This end piece of a small servo motor holds the main bearing and shaft seal, and carries the motor on its machine. Datum: shaft axis and joint face with the body, x toward the shaft end.

- Body: 55 square, bore 49, sealed by a 1.5 O-ring. M3 threads, 8 deep, at (y, z) = (23.5, 14.5) and its quarter turns; 3 mm dowel, 4 proud, at (-14.5, -23.5).
- Bearing 15 x 32 x 9, rear face at x = -5.2. A flat plate clamps its outer ring by four M2.5 screws, 19.5 out along y and z. Loads: 190 N radial, 50 N inward, 70 N outward.
- A clip 22 across turns at x = 3.8 to 4.9.
- Seal 14 x 22 x 4 from x = 7.5, fitted from the front.
- Machine: face at x = 13, spigot 40 j6 x 2.5, four M5 on a 63 circle at 45°, heads on the body's side in corner grooves of 4.5 floor radius.
- A 28 mm hub is drawn up to x = 13.
- Coolant splash. 600 a year.

Nearly every fit is round about one axis, so I turn the flange from 6061 square bar, from both sides, then mill and drill it.

The register ends at x = -5, so the bearing stands 0.2 proud and the plate clamps it rather than the flange. The shoulder in front has a 28.5 bore, which touches only the outer ring and lets the clip turn. A 1 mm web with a 20 bore stops the seal.

The O-ring groove leaves 1.15 to the body's bore, a squeeze of 23 % on 1.5 cord.

The corners are cut back 5 mm from the joint face, which leaves lugs 8 thick under the M5 heads. They are turned off at 73 across, 2.1 mm outside the 5.8 holes.

The M3 heads sink into counterbores 3.3 deep and stay below the mounting face. With 9.7 mm under the head, an M3 x 16 enters the body by 6.3.

Inside the spigot the floor lies at x = 12 with a 30 bore, so the hub clears it by 1 mm.

CAD program (CadQuery, mm):

```python
"""Front flange."""

import math
import cadquery as cq

FRAME = 55
X_FLANGE = 126
X_FACE = 139
FLANGE_L = X_FACE - X_FLANGE
EDGE = 0.2  # broken edge on each side of a seam
LEAD_IN = 0.5
FLANGE_ROUND = 73
RELIEF_R = 4.5
LUG_T = 8
BOLT_CIRCLE, BOLT_HOLE = 63, 5.8
SPIGOT_D, SPIGOT_H, SPIGOT_BORE = 40, 2.5, 30
SPIGOT_SINK = 1  # the floor inside the spigot lies behind the shaft's shoulder, clear of a hub that is drawn home
SCREWS = {2.5: (0.45, 2.9, 4.5, 2), 3: (0.5, 3.4, 5.5, 2.5)}
SMALL, LARGE = 2.5, 3
COUNTERBORE_D, COUNTERBORE_DEPTH = 6, 3.3
PLATE_TAP = (SMALL, 6, 7.5)
FLANGE_SCREW = (23.5, 14.5)
FLANGE_DOWEL = (-14.5, -23.5)
DOWEL_DEPTH = 4.5
DOWEL_SLIP = 3.1
STATOR_D = 49
REGISTER_L = 5
REGISTER_PLAY = 0.05
GROOVE_W = 2
GROOVE_DEPTH = 1.15
GROOVE_AT = 1.5
FRONT_BEARING = (15, 32, 9)
NIP = 0.2  # the front outer ring stands proud of its seat, so that the retainer clamps it on the flange's shoulder
X_FRONT_BEARING = X_FLANGE - REGISTER_L - NIP
RETAINER_SCREWS = 19.5
SHOULDER_BORE, SEAL_STOP_BORE, SEAL_STOP_T = 28.5, 20, 1
SEAL_D = 22
X_SEAL = 133.5


def pinwheel(y, z):
    """A place and its three images, a quarter turn apart."""
    return [(y, z), (-z, y), (-y, -z), (z, -y)]


def across(x):
    """A workplane across the axis at x, with y and z as its coordinates."""
    return cq.Workplane("YZ", origin=(x, 0, 0))


def turned(outline):
    """A solid revolved about X, from (x, diameter) corners."""
    return (
        cq.Workplane("XY")
        .polyline([(x, d / 2) for x, d in outline])
        .close()
        .revolve(360, (0, 0, 0), (1, 0, 0))
    )


def corner_cuts(centre, radius, depth):
    """Four open corners, each with a round floor about (centre, centre)."""
    size = 4 * radius
    middle = centre - radius + size / 2
    return (
        across(0)
        .pushPoints(pinwheel(middle, middle))
        .rect(size, size)
        .extrude(depth)
        .edges("|X")
        .fillet(radius)
    )


def register(x, way, bore):
    """Outline of a register that stands on the face at x, with its O-ring groove and lead-in."""
    d, root = bore - REGISTER_PLAY, bore - 2 * GROOVE_DEPTH
    steps = [
        (0, d),
        (GROOVE_AT, d),
        (GROOVE_AT, root),
        (GROOVE_AT + GROOVE_W, root),
        (GROOVE_AT + GROOVE_W, d),
        (REGISTER_L - LEAD_IN, d),
        (REGISTER_L, d - 2 * LEAD_IN),
    ]
    return [(x + way * along, diameter) for along, diameter in steps]


BOLT_OFFSET = BOLT_CIRCLE / 2 / math.sqrt(2)

bearing, seal = X_FRONT_BEARING - X_FLANGE, X_SEAL - X_FLANGE
_, seat, width = FRONT_BEARING
floor, nose = FLANGE_L - SPIGOT_SINK, FLANGE_L + SPIGOT_H

flange = (
    across(0)
    .rect(FRAME, FRAME)
    .extrude(FLANGE_L)
    .intersect(across(0).circle(FLANGE_ROUND / 2).extrude(FLANGE_L))
    .faces("<X or >X")
    .edges()
    .chamfer(EDGE)
)
flange = flange.union(turned([(0, 0), *register(0, -1, STATOR_D), (-REGISTER_L, 0)]))
flange = flange.union(
    turned([
        (FLANGE_L, 0),
        (FLANGE_L, SPIGOT_D),
        (nose - LEAD_IN, SPIGOT_D),
        (nose, SPIGOT_D - 2 * LEAD_IN),
        (nose, 0),
    ])
)

# From the inside out: bearing seat, shoulder, seal stop, seal seat, recess
flange = flange.cut(
    turned([
        (-REGISTER_L, 0),
        (-REGISTER_L, seat + 2 * LEAD_IN),
        (LEAD_IN - REGISTER_L, seat),
        (bearing + width, seat),
        (bearing + width, SHOULDER_BORE),
        (seal - SEAL_STOP_T, SHOULDER_BORE),
        (seal - SEAL_STOP_T, SEAL_STOP_BORE),
        (seal, SEAL_STOP_BORE),
        (seal, SEAL_D),
        (floor - LEAD_IN, SEAL_D),
        (floor, SEAL_D + LEAD_IN),
        (floor, SPIGOT_BORE),
        (nose, SPIGOT_BORE),
        (nose, 0),
    ])
)

thread, thread_depth, drill_depth = PLATE_TAP
retainer_screws = across(-REGISTER_L).pushPoints(pinwheel(RETAINER_SCREWS, 0))
flange = flange.cut(retainer_screws.circle((thread - SCREWS[thread][0]) / 2).extrude(drill_depth))
flange = flange.cut(retainer_screws.circle(thread / 2).extrude(thread_depth))

flange = flange.cut(corner_cuts(BOLT_OFFSET, RELIEF_R, FLANGE_L - LUG_T))
flange = (
    flange.copyWorkplane(across(FLANGE_L))
    .pushPoints(pinwheel(BOLT_OFFSET, BOLT_OFFSET))
    .hole(BOLT_HOLE, FLANGE_L)
)
flange = (
    flange.copyWorkplane(across(FLANGE_L))
    .pushPoints(pinwheel(*FLANGE_SCREW))
    .cboreHole(SCREWS[LARGE][1], COUNTERBORE_D, COUNTERBORE_DEPTH, FLANGE_L)
)
flange = flange.cut(across(0).pushPoints([FLANGE_DOWEL]).circle(DOWEL_SLIP / 2).extrude(DOWEL_DEPTH))

result = flange
```
